Two toothed belts pull a printer's powder spreader. Each drive pulley sits beside a rail beam, whose bearing supports the shaft on one side only. A bracket on the beam shall hold a second bearing, so that the belt doesn't bow the shaft.

- Datum: the beam's inner face; heights from the chamber floor. The beam starts 3 mm up.
- Shaft: 15 mm, axis 72 mm up, parallel to the floor and square to the beam.
- Bearing: 6002 (15 x 32 x 9 mm). The beam's own is centred 4.5 mm behind the datum.
- Pulley: reaches 52 mm from the datum; belt centred at 30 mm.
- A sheet guard encloses the belt: its underside is 40.5 mm up, its upright side 56.5 mm from the datum. The bracket must pass round it.
- Belt pull: up to 600 N, forward.
- The bracket comes off whenever the spreader is removed, and must return with its bearing in line.
- Argon and metal dust. Both sides use the same bracket: 80 a year.

The guard dictates an L shape. A foot runs under it, 4 to 39 mm above the floor, and a 14 mm thick cheek rises beyond it with the bearing.

The bearing lies in the cheek's side toward the pulley, centred 63.5 mm from the beam. The belt is then nearly midway between the two bearings, and the bracket takes 600 x 34.5 / 68 = 304 N. On the foot, 50 mm wide and 35 high, that makes 304 x 63.5 / 13,000 = 1.5 MPa at its holes. The size serves stiffness and room for the fixings, not strength.

Two M6 screws hold the foot. Their heads sit at the bottom of 12 mm bores that open on the cheek's free side, so a long key reaches them with the guard in place. Two 8 mm pin holes on the other diagonal bring the bearing back into line each time.

The bracket is milled from a block of 6061. Foot, pin holes and bearing seat are cut in one set-up, which keeps them true to each other. A 5 mm lip behind the seat stops the bearing.

The part in CadQuery (millimetres):

```python
"""Pulley bracket.

x starts midway between the two rail beams: the beam's inner face, the brief's datum, lies at x = 385,
and the bracket reaches from there toward smaller x. y starts at the shaft's axis, z at the chamber floor.
"""

import cadquery as cq

RECOAT_RAIL_X = 400
BEAM_W = 30
BELT_Z = 72
NOZZLE_H = 40
CLEARANCE = {3: 3.4, 4: 4.5, 5: 5.5, 6: 6.6, 8: 9, 10: 11, 12: 13.5}
CAP, BUTTON = "ISO4762", "ISO7380"
HEADS = {  # diameter, height, key
    CAP: {3: (5.5, 3, 2.5), 4: (7, 4, 3), 5: (8.5, 5, 4), 6: (10, 6, 5), 8: (13, 8, 6), 10: (16, 10, 8), 12: (18, 12, 10)},
    BUTTON: {4: (7.6, 2.2, 2.5), 5: (9.5, 2.75, 3), 6: (10.5, 3.3, 4), 8: (14, 4.4, 5)},
}
BEARINGS = {6002: (15, 32, 9), 7206: (30, 62, 16)}
HOUSING = {6002: 31.99}
PIN_HEAD_D = 8
PIN_HEAD_L = 10


def bore(span, d, at):
    """A cutter along x over span, with a circle at each (y, z)."""
    return cq.Workplane("YZ", origin=(span[0], 0, 0)).pushPoints(at).circle(d / 2).extrude(span[1] - span[0])


BEAM_IN = RECOAT_RAIL_X - BEAM_W / 2
SHIM_T = 3
GUARD_T = 1.5
GUARD_SPACER = 55
GUARD_X = BEAM_IN - GUARD_SPACER - GUARD_T
CHEEK_X, CHEEK_W, CHEEK_FOOT_Z = (GUARD_X - 16.5, GUARD_X - 2.5), 50, (SHIM_T + 1, NOZZLE_H - 1)
CHEEK_HOLES = [(-15, 13), (15, 30)]  # the screws; the pins lie on the other diagonal
PIN_HOLES = [(-y, z) for y, z in CHEEK_HOLES]
BRACKET_GRIP = 13
SCREW_D = 6
PIN_SPARE = 0.5  # the room beyond the pin's end

axis = [(0, BELT_Z)]
head_x = BEAM_IN - BRACKET_GRIP

cheek = (
    cq.Workplane("XY", origin=(CHEEK_X[0], -CHEEK_W / 2, CHEEK_FOOT_Z[0]))
    .box(CHEEK_X[1] - CHEEK_X[0], CHEEK_W, BELT_Z + CHEEK_W / 2 - CHEEK_FOOT_Z[0], centered=False)
    .edges("|X and >Z")
    .fillet(10)
)
# its foot passes under the belt guard
foot = cq.Workplane("XY", origin=(CHEEK_X[1], -CHEEK_W / 2, CHEEK_FOOT_Z[0])).box(
    BEAM_IN - CHEEK_X[1], CHEEK_W, CHEEK_FOOT_Z[1] - CHEEK_FOOT_Z[0], centered=False
)

bracket = (
    cheek.union(foot)
    .cut(bore(CHEEK_X, 26, axis))
    .cut(bore((CHEEK_X[1] - BEARINGS[6002][2], CHEEK_X[1]), HOUSING[6002], axis))
    .cut(bore((head_x, BEAM_IN), CLEARANCE[SCREW_D], CHEEK_HOLES))
    .cut(bore((CHEEK_X[0], head_x), HEADS[CAP][SCREW_D][0] + 2, CHEEK_HOLES))
    .cut(bore((BEAM_IN - PIN_HEAD_L - PIN_SPARE, BEAM_IN), PIN_HEAD_D, PIN_HOLES))
)

result = bracket
```
